Design the shaft of a 2 kW servo motor, 4,000 a year. Stations are from the flange face, rearward positive. From front to back it carries:
- the reducer's hub: 22 h6 from -55, key 8 x 7 x 40 centred at -31, M6 in the end;
- a rubber lip seal, bore 28, -5 to 2;
- a 6206 bearing, bore 30, 6 to 22, which locates the shaft both ways;
- the rotor core, bore 36, 34 to 119, with a key tab 4.9 wide that stands 1.8 into the bore, and a shrunk ring 5 thick at each end;
- the brake hub, bore 25, 154.5 to 174.5, key 8 x 7 x 18, held axially;
- a 6004 bearing, bore 20, 203 to 215;
- the encoder, on a 9 mm taper of 1:10 from 220 to 230, drawn on by an M4 screw.

Loads: 28.6 N m peak, 900 N across at -31, 450 N along, 19 N m from the brake.

Everything steps down from one collar, 40 mm across, between 22 and 29. The front bearing goes on from the front against it; rotor, brake hub and rear bearing go on from behind. Circlip grooves ahead of the front bearing and behind the brake hub hold those two.

At the output the keyseat is 4 deep. Counting only the 18 mm core beside it, 28.6 N m gives 25 MPa in shear, which tempered 42CrMo4 carries easily, with room for bending and the notch.

I turn it from bar and mill the three keyseats. The track under the seal is hardened against wear, and the seats and taper are ground. For that the shaft must run between centres, and a threaded hole with a square mouth would give the grinder's centre only an edge to bear on. So the holes at both ends open in a 60 degree centre, 5.5 across at the encoder and 9.6 at the output, where the M6 keeps 16.9 of its 20 mm of thread. A ramp 2.3 long leads up to the 28 mm seal land, so that the lips aren't cut when the seal is pushed on. Between rotor and brake the shaft is 31 mm, which gives the brake hub a shoulder.

The part in CadQuery (millimetres):

```python
"""Shaft."""

from math import radians, tan
import cadquery as cq

X_SHIELD = 163
LEAD = 0.5  # lead-in chamfer
TAP_DRILL = {2: 1.6, 3: 2.5, 4: 3.3, 5: 4.2, 6: 5}
SEAL_ID = 28
FRONT_ID = 30
FRONT_W = 16
X_FRONT = 6
X_PLATE = X_FRONT + FRONT_W
JOURNAL_FIT = 0.005
FRONT_CLIP, HUB_CLIP, CLIP_PLAY = (28.6, 1.5), (23.9, 1.2), 0.1  # DIN 471 30 and 25: groove, thickness
STACK = 85
X_STACK = 34
X_STACK_END = X_STACK + STACK
CORE_SEAT_D, CORE_KEY_W, CORE_KEY_DEPTH = 36, 5, 2
BALANCE_T = 5
OUTPUT_D, OUTPUT_L, OUTPUT_THREAD, OUTPUT_CENTRE_D = 22, 55, (6, 20, 23), 9.6
KEY_W, KEY_H, KEY_DEPTH, OUTPUT_KEY_L, BRAKE_KEY_L, X_OUTPUT_KEY = 8, 7, 4, 40, 18, -31  # DIN 6885 A
KEYSEAT_W = KEY_W - 0.03  # P9
SEAL_LEAD = (1.35, 2.3)  # DIN 3760 ramp for the lips: rise and length
X_SEAL_LAND, X_JOURNAL, COLLAR_D, WAIST_D = -7, 2.5, 40, 31
STUB_D, STUB_L, STUB_THREAD, CENTRE_D = 9, 14, (4, 10, 12.5), 5.5
TAPER, TAPER_L = 1 / 10, 10  # the encoder's 9 mm taper
BRAKE_SEAT = 38
REAR_ID = 20
REAR_W = 12
X_REAR = 203
YOKE_L = 25
AIR_GAP = 0.2
ARMATURE_T = 5.8
DISC_T = 2
LINING_T = 1.5
X_YOKE = X_SHIELD + BRAKE_SEAT - YOKE_L
X_ARMATURE = X_YOKE - AIR_GAP - ARMATURE_T
X_DISC = X_ARMATURE - LINING_T - DISC_T
HUB_L = 20
HUB_SEAT_D = 25
HUB_CONE, HUB_OVERRUN = 5, 1  # these place the brake hub: length of the cone at its rear end, and how far its teeth run on past the brake disc
X_HUB = X_DISC + DISC_T + HUB_OVERRUN + HUB_CONE - HUB_L
X_STUB = X_REAR + REAR_W + 1
X_TAPER = X_STUB + STUB_L - TAPER_L


def rise(length, angle):
    return length * tan(radians(angle))


def half_section(*points):
    """Half section of a round piece through (r, z)."""
    return cq.Workplane("XZ").polyline(points).close()


def tapped(size, thread, drill, centre_d):
    """A blind tapped hole below its mouth, ending in the drill's point, with a 60 degree centre at the mouth."""
    core = TAP_DRILL[size] / 2
    sink = rise((centre_d - size) / 2, 60)
    return half_section(
        (0, 0), (0, -drill - rise(core, 20)), (core, -drill), (core, -thread),
        (size / 2, -thread), (size / 2, -sink), (centre_d / 2, 0),
    ).revolve(360, (0, 0, 0), (0, 1, 0))


X_CORE_END = X_STACK_END + BALANCE_T + 2  # the rear balance ring is shrunk on against the stack, wherever that ends
SHAFT_STEPS = [(OUTPUT_D, X_SEAL_LAND), (SEAL_ID, X_JOURNAL), (FRONT_ID + JOURNAL_FIT, X_PLATE), (COLLAR_D, X_STACK - BALANCE_T),
               (CORE_SEAT_D, X_CORE_END), (WAIST_D, X_HUB), (HUB_SEAT_D, X_REAR), (REAR_ID + JOURNAL_FIT, X_STUB), (STUB_D, X_TAPER)]
STUB_TAPER = [(STUB_D / 2, X_TAPER), ((STUB_D - TAPER * TAPER_L) / 2, X_TAPER + TAPER_L)]
CLIP_GROOVES = [(d, t + CLIP_PLAY, start) for (d, t), start in ((FRONT_CLIP, X_FRONT - FRONT_CLIP[1] - CLIP_PLAY), (HUB_CLIP, X_HUB + HUB_L))]
X_BRAKE_KEY = X_HUB + HUB_L / 2
CORE_KEY_FROM, CORE_KEY_TO = X_STACK - 3, X_CORE_END + 3


def shaft_profile():
    """(r, z) along the shaft from the output end; each step has a lead-in."""
    points = [(OUTPUT_D / 2 - 1, -OUTPUT_L), (OUTPUT_D / 2, 1 - OUTPUT_L)]
    for (d, end), (next_d, _) in zip(SHAFT_STEPS, SHAFT_STEPS[1:]):
        if next_d > d:
            up, along = SEAL_LEAD if next_d == SEAL_ID else (0.3, LEAD)
            points += [(d / 2, end), (next_d / 2 - up, end), (next_d / 2, end + along)]
        else:
            points += [(d / 2, end - LEAD), (d / 2 - LEAD, end), (next_d / 2, end)]
    return points + STUB_TAPER


tail = X_STUB + STUB_L
shaft = half_section((0, -OUTPUT_L), *shaft_profile(), (0, tail)).revolve(360, (0, 0, 0), (0, 1, 0))

for d, width, start in CLIP_GROOVES:
    groove = cq.Workplane("XY", origin=(0, 0, start)).circle(COLLAR_D / 2).circle(d / 2).extrude(width)
    shaft = shaft.cut(groove)

for floor, middle, length, width in ((OUTPUT_D / 2 - KEY_DEPTH, X_OUTPUT_KEY, OUTPUT_KEY_L, KEYSEAT_W), (HUB_SEAT_D / 2 - KEY_DEPTH, X_BRAKE_KEY, BRAKE_KEY_L, KEYSEAT_W),
                                     (CORE_SEAT_D / 2 - CORE_KEY_DEPTH, (CORE_KEY_FROM + CORE_KEY_TO) / 2, CORE_KEY_TO - CORE_KEY_FROM, CORE_KEY_W)):
    keyway = cq.Workplane("ZX", origin=(0, floor, middle)).slot2D(length, width).extrude(KEY_H)
    shaft = shaft.cut(keyway)

# the seats are ground between this centre and the stub's
shaft = shaft.cut(tapped(*OUTPUT_THREAD, OUTPUT_CENTRE_D).rotate((0, 0, 0), (1, 0, 0), 180).translate((0, 0, -OUTPUT_L)))
shaft = shaft.cut(tapped(*STUB_THREAD, CENTRE_D).translate((0, 0, tail)))

result = shaft
```
